Eighty a year are needed of the stick that carries a paper flag in a small robot's hand. Distances are from the shoulder axis, along the arm.

- Two 1 mm thick ribs hold it, at 5 to 6 mm and at 24.5 to 25.5 mm. Their holes can be cut to suit.
- Nothing may lie below 5 mm, where a screwdriver crosses the arm.
- The fingers beyond the last rib leave a gap 5.5 mm wide.
- The tip is at 67 mm. A card flag, 22 mm high, is glued round the top end.
- If a child holds the tip while the motor pushes, it sees 2.2 N sideways.
- Flag and pole together should weigh less than 1 g, as the arm starts and stops quickly.
- It should look like a flagpole and leave no sharp splinters.

The 2.2 N at the tip settles the diameter. The stick is free from the last rib at 25.5 mm to the tip at 67 mm, so the bending moment is 2.2 × 41.5 = 91 N mm. At 2.5 mm diameter the section modulus is π × 2.5³ / 32 = 1.53 mm³, and the stress is 60 MPa. Bamboo's long fibres stand well over 100 MPa.

That diameter is also a common skewer size, so the only work is sawing to length and rubbing the ends smooth. It passes between the fingers with 1.5 mm on each side.

The length is 62 mm, from the first rib's near face at 5 mm to the tip. It therefore reaches through both ribs, whose spacing keeps it straight in the arm, and stays out of the screwdriver's way. It weighs about 0.2 g. It is plain all along; glue holds it in the ribs and holds the flag to it.

The part in build123d (millimetres):

```python
"""Pole. The origin is the middle of its inner end, 5 mm from the shoulder axis; Z runs along the arm to the tip."""

from build123d import *

CARD = 0.3  # shells, about 230 g/m2
GREYBOARD = 1.0  # flat spacers and ribs
FOLD = 2 * CARD  # outside radius of a fold in card
ARM_REAR, WRIST = 17.5, 25.5
RIB_Y = (FOLD - ARM_REAR, 5, WRIST - GREYBOARD)  # at the arm's end, which stops it, and two for the pole
POLE_D, POLE_TIP = 2.5, 67
POLE_START = RIB_Y[1]

with BuildPart() as pole:
    Cylinder(POLE_D / 2, POLE_TIP - POLE_START, align=(Align.CENTER, Align.CENTER, Align.MIN))

result = pole.part
```
